Four water-jacketed vial holders stand in a ring in a sample tray. This part closes one jacket from below.

- The PP upper half offers its joint in one flat plane: a rim land 2.1 mm wide round a quarter ring (radii 65.2 and 151.6 mm, straight sides 3.6 mm inside the quarter lines).
- In the same plane, its pockets offer lands at radii of 80, 95, 110, 125 and 140 mm, on five rows 17.8° apart. The middle row's lands are joined by a rib 1.3 mm thick, which runs from a radius of 75.5 mm to the outer wall, and up between the pockets.
- The joint must be permanent and watertight. Both halves lose 0.5 mm of height in making it.
- Water at 0.17 bar, continuously. It enters and leaves through the upper half's outer wall, 26.7° to either side of the middle row. It must be made to flow round the inner pockets, not straight across from inlet to outlet.
- The holder rests on ribs 7.7 mm below the joint plane.
- Condensate and solvent drips outside.
- 12,000 a year.

Water at 0.17 bar pushes on this floor with about 220 N, all day. A plain 1.8 mm floor clamped only at its rim would span 83 mm and see about 18 MPa, far too much for PP under constant load.

So I raise a stay of 9 × 1.3 mm under each pocket and weld it there. The widest gap between rows is then 43.5 mm, and a clamped strip of that span sees 0.017 × 43.5² / (2 × 1.8²) = 5 MPa. The middle row's stays join into one long baffle, which sends the water round the inner pockets.

It is moulded in PP, like the upper half, so that the two can be hot-plate welded. Rim, stays and baffle all end in one plane and nothing rises past it, so the hot plate can be flat. A small lip outside widens the rim to the 2.1 mm of the seam. The walls lean 2.5° to leave the mould. The program draws the floor as welded, 7.7 mm high and with its flash; it must be moulded without the flash and 0.5 mm taller at the joint, 8.2 mm in all.

The part in CadQuery (millimetres):

```python
"""Quadrant floor."""

import math
import cadquery as cq

QUAD_SEAT = 70
QUAD_R0 = 65.2
QUAD_R1 = 151.6
QUAD_GAP = 3.6
QUAD_T = 1.8
QUAD_DRAFT = 2.5
WELD_Z = 77.7
POCKET_R0, POCKET_PITCH, POCKETS, ROW_ANGLE, ROWS = 80, 15, 5, 17.8, 5
POCKET_FLOOR = 80
SLEEVE_Z = POCKET_FLOOR - 1.6  # the pockets' underside
SEAM_W, STAY_L, STAY_T, MELT, FLASH_W = 2.1, 9, 1.3, 0.5, 0.8  # hot-plate weld: a flat seam, stays in its plane, the height that each half gives up, and its flash


def sector(inset, depth, draft=0):
    """A quadrant about +x, from the weld's plane down, the walls leaning in by the draft."""
    r0, r1 = QUAD_R0 + inset, QUAD_R1 - inset
    lean = depth * math.tan(math.radians(draft))
    tip = (QUAD_GAP + inset) * math.sqrt(2)
    ring = (
        cq.Workplane("YZ")
        .polyline([(r0, WELD_Z), (r1, WELD_Z), (r1 - lean, WELD_Z - depth), (r0 + lean, WELD_Z - depth)])
        .close()
        .revolve(360, (0, 0), (0, 1))
    )
    wedge = (
        cq.Workplane(cq.Plane((0, 0, WELD_Z), (1, 0, 0), (0, 0, -1)))
        .polyline([(tip, 0), (tip + 200, -200), (tip + 200, 200)])
        .close()
        .extrude(depth, taper=draft)
    )
    return ring.intersect(wedge)


def stays(centres, length):
    """Stays along +x, from the floor up to the weld's plane, with the flash beside them."""
    depth = WELD_Z - QUAD_SEAT - QUAD_T
    grow = 2 * depth * math.tan(math.radians(0.7))
    points = [(r, 0) for r in centres]
    walls = (
        cq.Workplane("XY", origin=(0, 0, QUAD_SEAT + QUAD_T))
        .pushPoints(points)
        .rect(length + grow, STAY_T + grow)
        .extrude(depth, taper=0.7)
    )
    roll = SLEEVE_Z - WELD_Z
    rolls = (
        cq.Workplane("XY", origin=(0, 0, WELD_Z - roll))
        .pushPoints(points)
        .rect(length + 2 * 0.4, STAY_T + 2 * 0.4)
        .extrude(roll)
    )
    return walls.union(rolls)


def flash():
    """The stock that the weld squeezes out of the floor lies inside the seam"""
    height = MELT * SEAM_W / FLASH_W
    return sector(QUAD_T - 0.3, height).cut(sector(QUAD_T - 0.1 + FLASH_W, height))


def quadrant_floor_skin():
    skin = sector(0.1, WELD_Z - QUAD_SEAT, QUAD_DRAFT)
    return skin.union(sector(QUAD_T - 0.1 - SEAM_W, 1.5))


def make_quadrant_floor():
    """The origin lies on the ring's axis, 77.7 below the joint plane. The floor is as welded, with its flash. Nothing rises past the weld's plane, so the hot plate is flat."""
    depth = WELD_Z - QUAD_SEAT - QUAD_T
    floor = quadrant_floor_skin().cut(sector(QUAD_T - 0.1, depth, QUAD_DRAFT)).union(flash())

    # welded to the pockets, so that the liquid's pressure cannot bulge the floor
    row = stays(range(POCKET_R0, POCKET_R0 + POCKETS * POCKET_PITCH, POCKET_PITCH), STAY_L)
    for side in (-1, 1):
        for k in range(1, ROWS // 2 + 1):
            floor = floor.union(row.rotate((0, 0, 0), (0, 0, 1), side * k * ROW_ANGLE))

    # The middle row's are one baffle, which sends the liquid round the inner pockets
    start, end = POCKET_R0 - STAY_L / 2, QUAD_R1 - 1
    return floor.union(stays([(start + end) / 2], end - start))


result = make_quadrant_floor()
```
